Three jobs for one part on a router's moving head: hold the end of an energy chain, hold a cable gland, and close the underside of a drive compartment. Datum: the chain's end on its middle line, y pointing onward, x toward the beam.

- Chain end plate below, 4.5 mm holes at x = ±45, y = 13. It pulls with up to 100 N.
- Compartment walls above, their lower edges level and 8 mm above the chain's end plate, with M5 threads at (68, 2.5), (83, 2.5) and (83, 337.5). The compartment's back cover is at x = 58.
- The beam's face is at x = 95. The part runs along it without touching.
- Gland: M32 x 1.5, upright, at (25, 100).
- Four cables and an air line from the chain do not use the gland. They rise past the part at y = 125, from x = -69 to -13 at the height of the walls' lower edges. The one at x = -13 is 10 mm thick and leans toward the beam, 4 mm for every 10 mm that it rises.
- Two inductive sensors look up from 6 mm below, on the line x = 77. They must see metal from y = -15 to 349.

Workshop dust. 100 a year.

Chain, gland, walls and sensors all meet one level layer, 8 mm thick between chain and walls, so a single flat plate serves them. It is S235, which the sensors can see, laser cut, drilled and tapped in a jig and powder coated.

The wide end, 150 mm, carries chain and gland. From there a tongue 34 mm wide runs on to the far wall. It fills the space between the back cover at x = 58 and the beam, stopping at x = 92 to leave 3 mm of running gap. The same tongue passes over the sensors, and its ends at y = -15 and 349 set their switching points.

The corner behind the chain is cut off at a slant, to let the four cables and the air line rise past the plate. The nearest, at x = -13, clears the slanted edge by barely 1 mm, and on a moving head it will rub there. The slant's upper corner must move from (-5, 128) to (5, 128). That leaves the cable 8 mm, and the gland's thread still has 15 mm of plate beside it.

At 8 mm thick the plate gives the M32 gland five turns of thread and the M4 chain screws two diameters. Two screws hold it at the near wall, where the chain pulls. One is enough at the tongue's end.

CAD program (build123d, mm):

```python
"""Y chain arm. Its tongue runs on to the far cheek and closes the Y drive from below."""

from typing import NamedTuple
from build123d import *

PZ = (0, 0, 1)
NZ = (0, 0, -1)
BOTH = (-1, 1)
PITCH = {3: 0.5, 4: 0.7, 5: 0.8, 6: 1, 8: 1.25, 10: 1.5, 12: 1.75, 20: 2.5}  # ISO 261
CLEARANCE = {3: 3.4, 4: 4.5, 5: 5.5, 6: 6.6, 8: 9, 10: 11, 12: 13.5}  # ISO 273
COUNTERBORE = {5: 10, 6: 11, 8: 14}
LEAD_IN = 0.5
BEAM_W = 200
SHEET_T = 2
CHAIN_TAB = 13
CHAIN_SCREWS = 45
Y_CHAIN_AT = (-195, 260, 160)
Y_CHAIN_END = -170
ARM_T = 8
CARRIAGE_W = 350
CHEEK_T = 15
CHEEK_BACK = -135
CHEEK_Y = (CARRIAGE_W - CHEEK_T) / 2
Y_ARM_SCREWS = {-1: (-127, -112), 1: (-112,)}
GLAND_AT = (-170, -70)


class Holes(NamedTuple):
    """Like holes that start at points and run along way. sink is a counterbore's diameter and depth."""

    kind: str
    d: float
    points: list
    way: tuple
    depth: float
    blind: bool = False
    sink: tuple = (0, 0)
    pitch: float = 0

    @property
    def drilled(self):
        """The depth of a blind thread's core hole."""
        return self.depth + 3 * self.pitch

    @property
    def from_behind(self):
        return self._replace(points=[tuple(Vector(p) + Vector(self.way) * self.depth) for p in self.points], way=tuple(-c for c in self.way))


def clearance(size, points, way, depth, sunk=0):
    return Holes("drilled", CLEARANCE[size], points, way, depth, sink=(COUNTERBORE[size], sunk) if sunk else (0, 0))


def tapped(size, points, way, depth, blind=False, pitch=None):
    return Holes("tapped", size, points, way, depth, blind, pitch=pitch or PITCH[size])


def grid(xs, ys, z=0):
    return [(x, y, z) for x in xs for y in ys]


def pair(half, middle=0):
    return (middle - half, middle + half)


STANDING = (Align.CENTER, Align.CENTER, Align.MIN)


def drill(table):
    """Cuts a table of holes into the part being built."""
    for holes in table.values():
        with Locations(*[Plane(p, z_dir=holes.way) for p in holes.points]):
            Cylinder(holes.d / 2, holes.depth, align=STANDING, mode=Mode.SUBTRACT)
            if holes.sink[1]:
                Cylinder(holes.sink[0] / 2, holes.sink[1], align=STANDING, mode=Mode.SUBTRACT)
            if holes.blind and holes.pitch:
                Cylinder((holes.d - holes.pitch) / 2, holes.drilled, align=STANDING, mode=Mode.SUBTRACT)
            if holes.kind in ("bored", "reamed"):
                Cone(holes.d / 2 + LEAD_IN, holes.d / 2, LEAD_IN, align=STANDING, mode=Mode.SUBTRACT)


def outline(corners, plane=Plane.XY):
    """A sketch through corners (x, y) or (x, y, radius)."""
    if sum(a[0] * b[1] - a[1] * b[0] for a, b in zip(corners, [*corners[1:], corners[0]])) < 0:
        corners = corners[::-1]
    with BuildSketch(plane) as sketch:
        Polygon(*[c[:2] for c in corners], align=None)
        for x, y, radius in (c for c in corners if len(c) > 2):
            fillet(sketch.vertices().sort_by_distance((x, y, 0))[0], radius)
    return sketch.sketch


Y_ARM_ENDS = (Y_CHAIN_END - 15, CARRIAGE_W / 2 + 4)  # the chain arm passes over the Y sensors
Y_CHAIN_ARM_HOLES = {
    "screws": clearance(5, [(x - Y_CHAIN_AT[0], side * CHEEK_Y - Y_CHAIN_END, 0) for side in BOTH for x in Y_ARM_SCREWS[side]], PZ, ARM_T),
    "chain": tapped(4, grid(pair(CHAIN_SCREWS), [CHAIN_TAB]), PZ, ARM_T),
    "gland": tapped(32, [(GLAND_AT[0] - Y_CHAIN_AT[0], GLAND_AT[1] - Y_CHAIN_END, ARM_T)], NZ, ARM_T, pitch=1.5),
}
HOOD_BACK = CHEEK_BACK - SHEET_T

back, front, (start, end) = HOOD_BACK - Y_CHAIN_AT[0], -BEAM_W / 2 - 3 - Y_CHAIN_AT[0], (y - Y_CHAIN_END for y in Y_ARM_ENDS)
with BuildPart() as arm:
    extrude(outline([(-58, start, 5), (front, start, 5), (front, end, 5), (back, end, 5), (back, 128, 10), (-5, 128, 5), (-58, 26, 5)]), amount=ARM_T)
    drill(Y_CHAIN_ARM_HOLES)

result = arm.part
```
